This piston lifts oil in the suction tube of a drum pump. On the way down it must let oil pass through itself.

Interfaces:
- Tube bore 30 mm, sealed by a 25.5 × 2.5 mm nitrile O-ring on the piston.
- Above: a 12 mm steel rod with an M8 hole, threaded 15 mm deep.
- Below: a screwed-in valve seat, M20 × 1.5. A 15 mm steel ball rests on its 12 mm hole, 10 mm above the piston's lower face.
- The ball should lift about 7 mm and then stop.

Duty: up to 300 double strokes a minute, immersed in oil. Pressure above is 25 bar, with surges to 50 bar. The oil must get from the ball's chamber to the tube above with little loss.

One per pump, 3,000 a year.

At rest the ball's top is 22 mm above the lower face. A closed roof at 29 mm therefore stops it after 7 mm, with no extra pin.

The chamber is 18.5 mm across, so oil passes round the ball. It leaves through one 10 mm cross-hole, which makes two windows of 157 mm² together, more than the seat's 113 mm². Above the sealing part the body drops to 25 mm, which opens a ring-shaped way up the tube.

The lower 15 mm is 29.75 mm across and guides the piston. Its ring groove is 25.8 mm in diameter and 3.4 mm wide, which squeezes the cord by 16%.

An M8 stud in one piece with the piston screws into the rod. At 50 bar the pull is 3.5 kN at most. On the 6.2 mm neck that is 117 MPa, which half-hard brass bar carries. Brass also runs well on the steel tube and turns cleanly, so the part needs only turning and one drilling.

The model, in CadQuery:

```python
"""Oil piston."""

import cadquery as cq

OIL_BORE = 30
OIL_PISTON_H = 34
WINDOW_Z = 22.5
WINDOW_D = 10

top = OIL_PISTON_H + 14
piston_d = OIL_BORE - 0.25

# The (diameter, z) corners of the turned profile
corners = [
    # outside, with chamfered ends
    (piston_d - 1, 0),
    (piston_d, 0.5),
    (piston_d, 6),
    (25.8, 6),
    (25.8, 9.4),
    (piston_d, 9.4),
    (piston_d, 15),
    (25, 15),
    (25, OIL_PISTON_H),
    (6.2, OIL_PISTON_H),
    (6.2, OIL_PISTON_H + 2.5),
    (8, OIL_PISTON_H + 2.5),
    (8, top - 1),
    (6, top),
    # inside, from the top down
    (0, top),
    (0, 29),
    (18.5, 29),
    (18.5, 13),
    (20, 13),
    (20, 0),
]

piston = (
    cq.Workplane("XZ")
    .polyline([(d / 2, z) for d, z in corners])
    .close()
    .revolve(360, (0, 0, 0), (0, 1, 0))
)

# A hole along x through both walls
window = (
    cq.Workplane("YZ", origin=(0, 0, WINDOW_Z))
    .circle(WINDOW_D / 2)
    .extrude(50, both=True)
)

result = piston.cut(window)
```
